A laboratory connects its gas line, at 4 bar at most, and its rough vacuum pump to the back of a bench instrument through two bulkhead connectors, 400 a year in all. Each passes a 20.5 mm hole in a 1.52 mm steel panel, accepts the laboratory's male G1/8 end outside and a male G1/8 tube fitting with a 6 mm stud inside, and holds a brittle sintered filter disc, 8 mm across and 3 mm thick, that goes in from outside and must not be touched by the laboratory's fitting. The connector must not turn in the panel while that fitting is tightened, and inside the case a flange stands 23 mm from the axis.

The connector is turned from 27 mm hexagon bar in C360 brass, with a G1/8 port, 8 mm deep, in each end. The hexagon stays outside as an 8 mm head, so a second spanner can hold it while the laboratory's fitting is tightened. It seats about 2.7 mm wide round the panel's hole.

An M20 x 1.5 stud, 22 mm long, passes the hole and takes a nut inside. About 4 mm of wall remains between this thread and the ports.

The filter's bore is 8.1 mm, narrower than the port's 8.8 mm tap drill, so the disc passes the thread freely. It rests on a shoulder 14 mm below the outer face. Its front is then 3 mm beyond the end of the thread, out of reach of a fitting that fills the port. Supply gas presses a blocked disc on to the shoulder with about 0.4 x 50 = 20 N. In the vacuum connector gas flows outward and pushes the disc off the shoulder, with up to (0.3 + 0.1) x 50 = 20 N if the pump is opened to the instrument at its relief valve's 3 bar. The bore is a loose fit, so in both connectors epoxy paste round the disc's rim holds it. Over the rim's 75 mm2 that is about 0.3 MPa, which epoxy bears easily. A 3.5 mm passage leads on to the inner port.

CAD program (build123d, mm):

```python
"""Inlet."""

from collections import namedtuple
from math import copysign, radians, tan
from build123d import *

Thread = namedtuple("Thread", "d pitch start end")
POINT = tan(radians(20)) / 2  # length of a 140 degree drill point, in diameters
PORT = Thread(9.73, 0.907, 0, -8)  # G1/8
PASSAGE = 3.5  # gas drillings
INLET_AF, INLET_HEAD, INLET_STUD = 27, 8, Thread(20, 1.5, 0, -22)
INLET_PORTS = [Plane.XY.offset(INLET_HEAD), Plane((0, 0, INLET_STUD.end), z_dir=(0, 0, -1))]
FILTER_BORE = 8.1
FILTER_SEAT = -6


def core(thread):
    return round(thread.d - thread.pitch, 1)


def past(thread, pitches):
    """The z that lies so many pitches beyond a thread's end."""
    return thread.end + pitches * copysign(thread.pitch, thread.end - thread.start)


def turned(z, *steps, on=Plane.XY, mode=Mode.ADD):
    """Revolves, from z on, cylinders (diameter, to z) and cones (diameter, diameter, to z)."""
    points = [(0, z)]
    for *d, to in steps:
        points += [(d[0] / 2, z), (d[-1] / 2, to)]
        z = to
    with BuildSketch(Plane(on.origin, on.x_dir, -on.y_dir)) as section:
        Polygon(*dict.fromkeys(points + [(0, z)]), align=None)
    revolve(section.sketch, Axis(on.origin, on.z_dir), mode=mode)


def bored(z, *steps, on=Plane.XY):
    turned(z, *steps, on=on, mode=Mode.SUBTRACT)


def drilled(d, start, end, on=Plane.XY):
    bored(start, (d, end), (d, 0, end + copysign(POINT * d, end - start)), on=on)


def tapped(thread, on=Plane.XY, blind=True):
    bored(thread.start, (thread.d, thread.end), on=on)
    if blind:
        drilled(core(thread), thread.start, past(thread, 1.6), on)


def stud(thread):
    """A male thread with a relief of two pitches at its shoulder and a chamfered tip."""
    root, relief = thread.d - 1.5 * thread.pitch, thread.start + past(thread, 2) - thread.end
    turned(thread.start, (root, relief), (thread.d, past(thread, -0.75)), (thread.d, root, thread.end))


def hexagon(across_flats, bottom, top, both=True):
    """Its corners are chamfered at both ends, or on top only."""
    small, large, bevel = 0.96 * across_flats, 1.16 * across_flats, 0.06 * across_flats
    with BuildPart() as prism:
        with BuildSketch(Plane.XY.offset(bottom)):
            RegularPolygon(across_flats / 2, 6, major_radius=False)
        extrude(amount=top - bottom)
        turned(bottom, (small if both else large, large, bottom + bevel), (large, top - bevel), (large, small, top), mode=Mode.INTERSECT)
    add(prism.part)


with BuildPart() as inlet:
    hexagon(INLET_AF, 0, INLET_HEAD)
    stud(INLET_STUD)
    for port in INLET_PORTS:
        tapped(PORT, port)
    bored(INLET_HEAD, (FILTER_BORE, FILTER_SEAT), (PASSAGE, INLET_STUD.end))

result = inlet.part
```
